A robot station of up to 650 kg is unloaded by forklift from either side. Two of these pieces lie across under its deck, take the forks, and carry a pallet guide at each end. Needed: 240 a year.

- Forks are 120 wide and 45 mm thick, and pass right through.
- The deck is 396 mm wide, centred on the piece; its underside is 85 mm above the floor. Keep at least 10 mm off the floor.
- The guides rest at the deck's underside level. Each is held here by two M8 screws, 370 mm from the middle and 80 mm apart, which reach 15 mm below that guide's 5 mm leg.
- Pallets stand 400 mm from the middle; nothing may touch them.
- A pallet hitting its stop pushes a guide along with 8 kN, shared by the two pieces.

Rectangular steel tube is a fork pocket as bought. I saw 140 × 70 × 4 mm S235 to 790 mm, which ends 5 mm short of each pallet.

The opening is 132 × 62 mm. The guide screws and their nuts hang 11 mm into it. In a plain tube the fork lifts on the screws' ends: eight points carry up to 650 kg, 800 N each at best, through a 4 mm wall, and the sliding steel burrs their threads. So a 40 × 12 mm flat bar of S235 lies under the middle of the top wall. It passes between the nuts, 12 mm clear of each, meets the fork 1 mm before the screws do, and leaves 50 mm for a 45 mm fork. The bar is 780 mm long and ends 5 mm inside each mouth, where a 4 mm fillet weld across its end holds it. The tube's underside is 15 mm above the floor.

Half the pallet's push, 4 kN, acts 172 mm outside the deck's edge: 688,000 / 56,100 mm³ = 12 MPa. The wall could be thinner for that load, but it also meets steel forks.

Four 9 mm holes go through the top wall only. Nuts are put in through the open ends. The sawn ends are broken 0.3 mm inside and out, and the tube is painted after it is welded to the deck.

The part in build123d (millimetres):

```python
"""Fork tube, lying along x with its centre at the origin. Its top, at z = 35, meets the deck's underside."""

from build123d import *

CLEARANCE = {3: 3.4, 4: 4.5, 5: 5.5, 6: 6.6, 8: 9.0, 10: 11.0, 12: 13.5}
FORK = (140, 70, 4)
FORK_LENGTH = 790
LIFT_BAR = (780, 40, 12)  # length, width, thickness: the fork lifts on it, not on the guide screws' ends
GUIDE_SCREW = 370
GUIDE_SCREWS_APART = 80


def grid(a, b, z=0, down=False):
    """The corners of a rectangle; its two ends, if one side is 0."""
    return [Pos(x, y, z) * Rot(X=180 * down) for x in sorted({-a / 2, a / 2}) for y in sorted({-b / 2, b / 2})]


def drilled(places, d, depth):
    with Locations(*places):
        Cylinder(d / 2, depth, align=(Align.CENTER, Align.CENTER, Align.MAX), mode=Mode.SUBTRACT)


width, height, wall = FORK
with BuildPart() as part:
    with BuildSketch(Plane.YZ):
        RectangleRounded(width, height, 2 * wall)
        RectangleRounded(width - 2 * wall, height - 2 * wall, wall, mode=Mode.SUBTRACT)
    extrude(amount=FORK_LENGTH / 2, both=True)
    with Locations((0, 0, height / 2 - wall - LIFT_BAR[2] / 2)):
        Box(*LIFT_BAR)  # welded in under the top wall, between the nuts
    drilled(grid(2 * GUIDE_SCREW, GUIDE_SCREWS_APART, height / 2), CLEARANCE[8], wall)

result = part.part
```
